At 48,000 rpm, anticlockwise from above, this part must pump at least 600 l/s of nitrogen from a DN 160 inlet down to a 5 mbar outlet. With heights from the underside of the lowest drag stator, it turns in a 150 mm bore, between three drag stators 9 mm thick at 13 mm pitch with 92 mm eyes, and seven bladed rings with undersides at 54.5, 66, 77.5, 89, 105, 121 and 141 mm, of which the lowest three are 4.6 mm high with 102 mm bores, the next two 6.3 mm with 86 mm and the top two 8.1 mm with 74 mm; all ten stators are split in halves, to close round it. It covers a fixed 58 mm bearing column that ends at 61.2 mm (64.2 mm at its screw heads) and rises from a deck at -11 mm, where screw heads from 42.75 mm radius outward reach up to -6 mm. It sits on a 22.02 mm steel shaft under a 35 mm head at 129 mm, gripped by a steel ring of 28 mm bore from 63.5 to 84.5 mm; it runs in vacuum, briefly at up to 120 °C, and 1,500 are made a year.

Speed sets the material: hoop stress is estimated at 210 MPa, still to be tested, which would leave 6061 little margin when hot. The rotor is therefore 7075-T6, turned and then five-axis milled from the side.

- **Blades:** tips at 74 mm radius move at 2π × 800 × 0.074 = 372 m/s, near the speed of the molecules. The top row has 22 blades, 10 mm high at 40°, for speed. Lower rows flatten to 16° and 4.5 mm, for compression. Blades thin from 1.2 to about 0.8 mm outward, which lightens the pull on their roots.
- **Discs:** four, 3 mm thick and 142 mm across, run 0.5 mm from the drag stators.
- **Bell:** a 61 mm bore clears the column by 1.5 mm, so the bearing sits inside the rotor and saves height.
- **Nose:** a tube with a 3 mm wall hangs in the bell for the steel ring to squeeze. At 14 mm radius it moves at only 70 m/s, so it grows little.
- **Balance:** twelve M4 holes in the crown take screws.

CAD program (CadQuery, mm):

```python
"""Rotor: z = 0 is the underside of its lowest disc, 3.5 mm below that of the lowest drag stator."""

import math
import cadquery as cq

PITCH = {3: 0.5, 4: 0.7, 5: 0.8, 8: 1.25, 10: 0.75, 12: 1.5, 24: 1.5}
SPIGOT_TOP = 121
TIP_R, BLADE_ROOT_T, BLADE_TIP_T, BLADE_EDGE = 74, 1.2, 0.8, 0.3  # 372 m/s at the tips, which clear the bore by 1
DISC_R, DISC_T, DRAG_HUB_R, DRAG_GAP, DRAG_STAGES = 71, 3, 41, 0.5, 3
DRAG_T = 9
SHEET_T = 0.5
BLADE_GAP = 1.2
STATORS = {"fine": (50, 15, 19), "middle": (42, 15, 28), "coarse": (36, 15, 38)}  # rotor hub radius, blades a half, angle
SPACERS = {"bottom": 15.5, "short": 11, "middle": 15.5, "tall": 19.5, "top": 6}  # heights
STATOR_KINDS = ["fine"] * 3 + ["middle"] * 2 + ["coarse"] * 2
SPACER_KINDS = ["bottom"] + ["short"] * 3 + ["middle"] * 2 + ["tall", "top"]
ROWS = [(24, 16, 4.5, 56), (24, 16, 4.5, 56), (30, 20, 4.5, 54), (30, 20, 4.5, 52),  # blades, angle, height, root radius
        (28, 25, 7, 46), (30, 30, 7, 43), (28, 35, 9, 38),
        (22, 40, 10, 37)]
DRAG_PITCH = DRAG_T + DISC_T + 2 * DRAG_GAP
DRAG_Z = [SPIGOT_TOP + k * DRAG_PITCH for k in range(DRAG_STAGES)]
SPACER_Z = [DRAG_Z[-1] + DRAG_PITCH + sum(SPACERS[k] + SHEET_T for k in SPACER_KINDS[:i]) for i in range(len(SPACER_KINDS))]
STATOR_Z = [z - SHEET_T for z in SPACER_Z[1:]]
ROTOR_Z = DRAG_Z[0] - DRAG_GAP - DISC_T
ROTOR_H = 164.5
ROW_TOPS = [z - BLADE_GAP - ROTOR_Z for z in STATOR_Z] + [ROTOR_H]
CROWN_R, CROWN_H, CROWN_BORE_R, CUP_R, CUP_Z = 35, 1, 28, 19, 132.5
BALANCE_R = 31.5
BALANCE_ANGLES = [group + step for group in range(0, 360, 90) for step in (-12, 0, 12)]
BELL_R, BELL_H, BELL_CORNER, BELL_RIM = 30.5, 90, 2, 4.5  # the rim stiffens the bell's mouth, and is cut to balance the bare rotor
SEAT_R = 11
NOSE_R = 14
NOSE_Z = 67
NOSE_SHRINK = 0.025


def turned(points):
    """The half section through (r, z) points; a third number rounds that corner."""
    outline = [p[:2] for p in points]
    half = cq.Sketch().polygon([*outline, outline[0]])
    for r, z, radius in (p for p in points if len(p) == 3):
        half = half.vertices(cq.selectors.NearestToPointSelector((r, z, 0))).fillet(radius).reset()
    return half


def drill(d, depth):
    return cq.Workplane("XY").circle(d / 2).extrude(-depth)


def tap(d, depth):
    return drill(d, depth).union(drill(d - PITCH[d], depth + 3 * PITCH[d]))


def polar(r, angle):
    return r * math.cos(math.radians(angle)), r * math.sin(math.radians(angle))


def grooved(r, root, spans):
    return [p for z0, z1 in spans for p in ((r, z0), (root, z0), (root, z1), (r, z1))]


TAP_DEPTH = {3: 8, 4: 6, 5: 13, 8: 19}
DISC_GAPS = [(DISC_T + k * DRAG_PITCH, (k + 1) * DRAG_PITCH) for k in range(DRAG_STAGES)]
ROW_GAPS = list(zip([DISC_GAPS[-1][1] + DISC_T] + ROW_TOPS, [top - row[2] for top, row in zip(ROW_TOPS, ROWS)]))
HUB_RADII = [STATORS[kind][0] for kind in STATOR_KINDS[:1] + STATOR_KINDS]
DISC_FOOT = [(DRAG_HUB_R, -BELL_RIM), (DRAG_HUB_R, 0, 1), (DISC_R, 0)]
BELL = [(BELL_R, -BELL_RIM), (BELL_R, BELL_H, BELL_CORNER), (NOSE_R + NOSE_SHRINK, BELL_H, BELL_CORNER), (NOSE_R + NOSE_SHRINK, NOSE_Z), (SEAT_R, NOSE_Z)]
CUP = [(CROWN_BORE_R, ROTOR_H + CROWN_H), (CROWN_BORE_R, ROTOR_H), (CUP_R, ROTOR_H, 2), (CUP_R, CUP_Z), (SEAT_R + 1, CUP_Z), (SEAT_R, CUP_Z - 1)]


def rotor_blade(angle, height, root):
    """A straight blade along x that flares into the hub; its upper edge leads, anticlockwise from the inlet."""
    level, lean = polar(1, angle)
    sections = ((root - 2, BLADE_ROOT_T + 4 * lean), (root + 1.5, BLADE_ROOT_T), (TIP_R + 1, BLADE_TIP_T))
    edge = [(x, ((height - 2 * BLADE_EDGE) * level + t) / lean / 2) for x, t in sections]
    width = 3 * height / lean
    blade = (
        cq.Workplane(cq.Plane(origin=(0, 0, 0), xDir=(1, 0, 0), normal=(0, level, lean)))
        .workplane(offset=-width / 2)
        .polyline([(x, -t / 2) for x, t in sections] + [(x, t / 2) for x, t in sections[::-1]])
        .close()
        .extrude(width)
    )
    plan = (
        cq.Workplane("XY")
        .workplane(offset=-height / 2)
        .polyline([(x, -y) for x, y in edge] + edge[::-1])
        .close()
        .extrude(height)
    )
    tips = cq.Workplane("XY").cylinder(2 * height, TIP_R).rotate((0, 0, 0), (0, 0, 1), 180)
    return blade.intersect(plan).intersect(tips)


hub = [*DISC_FOOT, *grooved(DISC_R, DRAG_HUB_R, DISC_GAPS), (DISC_R, ROW_GAPS[0][0])]
for r, (z0, z1), (*_, root), top in zip(HUB_RADII, ROW_GAPS, ROWS, ROW_TOPS):
    hub += [(r, z0), (r, z1), (root, z1), (root, top)]
section = turned([*hub, (CROWN_R, ROTOR_H), (CROWN_R, ROTOR_H + CROWN_H), *CUP, *BELL[::-1]])
rotor = cq.Workplane("XZ").placeSketch(section).revolve(360, (0, 0, 0), (0, 1, 0))

balance_hole = tap(4, TAP_DEPTH[4]).val()
rotor = rotor.cut(
    cq.Workplane("XY", origin=(0, 0, ROTOR_H + CROWN_H))
    .pushPoints([polar(BALANCE_R, angle) for angle in BALANCE_ANGLES])
    .eachpoint(lambda loc: balance_hole.moved(loc))
)

for (count, angle, height, root), top in zip(ROWS, ROW_TOPS):
    blade = rotor_blade(angle, height, root).val()
    places = [cq.Location((0, 0, top - height / 2), (0, 0, 1), 360 * k / count) for k in range(count)]
    rotor = rotor.union(cq.Workplane("XY").newObject([blade.moved(place) for place in places]))

result = rotor
```
